- Takes 200 W from the lower face of a pulsed magnet coil into water: 2 l/min at 3 bar, tested at 6 bar.
- Datum: the coil's centre; x right, y rearward, z up, mm.
- Cooling plate: copper, 140 across with a 72 bore, underside at z -35.5. A slit 3 wide at x 0, from the bore to the front edge, keeps it from being a closed turn; the tube must not bridge it.
- Support under it: a groove 9 wide and 8.5 deep from that plane. It runs at radius 50 round the rear half, then straight forward at x ±50 to the support's edge at y -80.
- One end: upright plastic push-in union for 8 mm tube, 15 across, at (50, -78). It opens downward at z -19 and grips 17.
- Other end: metal port block with a socket 8.1 wide and 9 deep, at x 97, z -12.5, entered from the rear at y -119.
- Live taped bars run forward from the coil at x 13 to 31 on both sides, underside z -3, and turn down at y -122.
- The tube must not close a turn of metal on itself.
- 40 a year.

The union sets 8 mm outside. With a 1 mm wall the bore is 6 mm, so 2 l/min flows at 33,300/28.3 = 1,180 mm/s, about 1.2 m/s. At 6 bar the wall sees 0.6 x 3/1 = 1.8 MPa. Copper conducts well, bends cold and solders to the plate.

The tube follows the groove in a U of 50 mm radius. About 255 mm of it lies on the plate: a half circle of 157 mm and two straights of 49 mm.

From the left leg it has to cross to the port on the right. It does so at y -96, about 17 mm below the live bars and 22 mm behind their drop. That line also passes 10 mm in front of the tube's own riser, so the copper never touches itself and closes no turn.

All other bends have a radius of 16 mm, two diameters. The left one starts just where the groove ends. The ends stay straight for their joints: 21.5 mm at the union, which grips 17, and 16 mm at the port, of which 9 are soldered in.

The model, in build123d:

```python
"""Lower cooling tube."""

from build123d import *

BORE_Y = 57
HOSE_X = 97
HOSE_H = 38
SPIRAL_L = 30
SEPARATOR_T = 4
THERMAL_PAD_T = 0.5
CHEEK_T = 15
COIL_L = 2 * SPIRAL_L + SEPARATOR_T
PLATE_T = 3
TUBE_D, TUBE_WALL, TUBE_R, LOOP_R, RISER_Y, CROSS_Y = 8, 1, 16, 50, -78, -96
UNION_L = 38
UNION_GRIP = 17
PORT_L = 32
SOLDER_DEPTH = 9
PORT_Y = -78  # the port block's middle, from a line BORE_Y in front of the coil's centre
PLATE_Z = COIL_L / 2 + THERMAL_PAD_T  # these three count from the coil's middle
CHEEK_Z = PLATE_Z + PLATE_T
TUBE_Z = CHEEK_Z + TUBE_D / 2
COIL_H = CHEEK_Z + CHEEK_T


def tube_path(level):
    """From the union round one face to its port: the upper tube (1) to the left one, the lower (-1) under the busbars to the right."""
    z, start = level * TUBE_Z, level * (UNION_L / 2 - UNION_GRIP)
    x, end, port = -level * HOSE_X, PORT_Y + PORT_L / 2 - SOLDER_DEPTH - BORE_Y, HOSE_H - COIL_H
    with BuildLine() as path:
        FilletPolyline((LOOP_R, RISER_Y, start), (LOOP_R, RISER_Y, z), (LOOP_R, 0, z), radius=TUBE_R)
        ThreePointArc((LOOP_R, 0, z), (0, LOOP_R, z), (-LOOP_R, 0, z))
        FilletPolyline((-LOOP_R, 0, z), (-LOOP_R, CROSS_Y, z), (x, CROSS_Y, port), (x, end, port), radius=TUBE_R)
    return path.wire()


path = tube_path(-1)
outside = TUBE_D
bore = TUBE_D - 2 * TUBE_WALL

with BuildPart() as pipe:
    with BuildSketch(Plane(path @ 0, z_dir=path % 0)):
        Circle(outside / 2)
        Circle(bore / 2, mode=Mode.SUBTRACT)
    sweep(path=path)

result = pipe.part
```
